- One of two parallel arms of a hand lever that raises a net. Datum: its pivot, a 12 mm pin, with the arm upright at the end of its forward swing.
- A lifting link turns on an M8 shoulder screw, 260 mm above the pivot. It passes 9.4 mm from the arm's inner face.
- A 20 mm handle tube joins the arms, 328 mm up and 16 mm back.
- The arm must stop against a fixed rail, 19 mm ahead of the pivot, from 70 to 100 mm up.
- A sprung 6 mm pin locks the upright lever, 203 mm up. It reaches 5 mm beyond the inner face of one arm, and must be pushed back by the arriving arm, without a hand.
- Load: 200 N pulled back at the handle while this one pin holds.
- 1,200 a year; both arms should be the same piece.

All the lever's points lie in one plane, so a single laser-cut plate of 8 mm S235 can hold them. It is 28 mm wide and 8 mm thick, which clears the link by 1.4 mm and gives the M8 thread enough length.

Locked, the arm bends at the pin with 200 × 125 mm = 25 N m. Less the 7.5 mm lock hole, the section modulus is about 1,025 mm³, so the stress is 24 MPa.

A tapered nose reaches 19 mm forward at 85 mm height and meets the rail. At the lock, a tab stands 15 mm out in front. Its inner face is ground to a ramp, 15 mm long and 6 mm deep. The pin stands out by 5 mm, so it lands on the slope, is pushed back and springs into the hole. The upper end leans back to the handle. The second arm has the same ramp, unused, which saves a separate part.

CAD program (CadQuery, mm):

```python
"""Lever side, drawn lying flat: the pivot is the origin, x points forward and y up the arm.
z = 0 is the inner face of the arm that the pin locks."""

import math

import cadquery as cq

MAST_X = -278
FRAME = 30
FRAME_Z = 1475
LEVER_X = -312
LEVER_Z = 1390
LEVER_L = 328
CRANK = 260
LEVER_W = 25
LEVER_T = 8
LOCK_Z = 1593
LEVER_PIN_D = 12
HANDLE_BACK = 16  # leaves 26 for the fingers between the handle and a fixed pole ahead of it
RAMP_L, RAMP_H, RAMP_W = 15, 6, 24  # pushes the lock's pin back as the lever comes home
LOCK_PIN = 6  # pin diameter, hardened, -0.02 to -0.05


def holes(places, d):
    return cq.Workplane("XY").pushPoints(places).circle(d / 2).extrude(LEVER_T)


LEVER_NOSE = MAST_X - FRAME / 2 - LEVER_X  # from the lever's middle to the rear rail
LEVER_HALF = (LEVER_W + 3) / 2

crank = (
    cq.Workplane("XY")
    .center(0, CRANK / 2)
    .slot2D(CRANK + 2 * LEVER_HALF, 2 * LEVER_HALF, 90)
    .extrude(LEVER_T)
)

handle_rise = LEVER_L - CRANK
handle = (
    cq.Workplane("XY")
    .center(-HANDLE_BACK / 2, (CRANK + LEVER_L) / 2)
    .slot2D(
        math.hypot(HANDLE_BACK, handle_rise) + 2 * LEVER_HALF,
        2 * LEVER_HALF,
        math.degrees(math.atan2(handle_rise, -HANDLE_BACK)),
    )
    .extrude(LEVER_T)
)

nose_tip = 44 / 2 - LEVER_NOSE / math.tan(math.radians(50))
nose = (
    cq.Workplane("XY")
    .center(0, FRAME_Z - LEVER_Z)
    .polyline([(0, -22), (LEVER_NOSE, -nose_tip), (LEVER_NOSE, nose_tip), (0, 22)])
    .close()
    .extrude(LEVER_T)  # stops against the rear rail
)

ramp = (
    cq.Workplane("XY", origin=(0, LOCK_Z - LEVER_Z, 0))
    .box(LEVER_HALF + RAMP_L, RAMP_W, LEVER_T, centered=(False, True, False))
)
ramp_cut = (
    cq.Workplane("XZ", origin=(LEVER_HALF, LOCK_Z - LEVER_Z + RAMP_W / 2, 0))
    .polyline([(0, 0), (RAMP_L, 0), (RAMP_L, RAMP_H)])
    .close()
    .extrude(RAMP_W)
)

side = (
    crank.union(handle)
    .union(nose)
    .union(ramp.cut(ramp_cut))
    .cut(holes([(0, 0)], LEVER_PIN_D + 0.2))
    .cut(holes([(0, LOCK_Z - LEVER_Z)], LOCK_PIN + 1.5))
    .cut(holes([(0, CRANK)], 8))
)

result = side
```
